The outer link of a tool arm needs a beam between its two hinge barrels.

- Barrels: upright, 50 mm in diameter, 100 mm long, axes 638 mm apart, ends level with each other.
- At the inner barrel, fork plates 103 mm apart pass above and below the beam.
- Rubber stops meet the beam's upright sides 25 mm from its centre line.
- A tool of up to 30 kg hangs at the outer barrel and adds up to 170 N m about any level axis.
- The operator moves the link by hand, so it should be light, and closed against dirt.
- Annual need: 60.

Bending and twisting both occur, so a closed tube is the natural section. I take S355 rectangular tube, 100 × 50 mm, on edge. Its sides then meet the stops at 25 mm, and it passes between the fork plates with 1.5 mm above and below.

With 294 N × 0.638 m, the tube's own weight and 170 N m of torque, the full section sees about 14 MPa. The tool makes it sag by only 0.1 mm. The 4 mm wall suits a 4 mm weld, and the piece weighs about 5.3 kg.

The tube is sawn to 624 mm and both ends are coped to the barrels' 50 mm diameter. Its flanks reach to 7 mm from each barrel axis, so tube and barrel run into each other almost flush. A 3 mm hole in the lower wall lets hot air out during welding.

CAD program (CadQuery, mm):

```python
"""Outer tube."""

import cadquery as cq

OUTER_L = 638
LINK_H, LINK_W, LINK_R, LINK_COPE = 100, 50, 6, 7
LINK_WALL, LINK_VENT = 4, 3  # the vent lets hot air out in welding
BARREL_D = LINK_W
length = OUTER_L

tube_l = length - 2 * LINK_COPE
bore = (
    cq.Workplane("XY")
    .box(tube_l, LINK_W - 2 * LINK_WALL, LINK_H - 2 * LINK_WALL)
    .edges("|X")
    .fillet(LINK_R - LINK_WALL)
)
barrels = (
    cq.Workplane("XY")
    .pushPoints([(-length / 2, 0), (length / 2, 0)])
    .circle(BARREL_D / 2)
    .extrude(LINK_H / 2, both=True)
)
vent = cq.Workplane("XY").circle(LINK_VENT / 2).extrude(-LINK_H)

tube = (
    cq.Workplane("XY")
    .box(tube_l, LINK_W, LINK_H)
    .edges("|X")
    .fillet(LINK_R)
    .cut(bore)
    .cut(barrels)
    .cut(vent)
)

result = tube
```
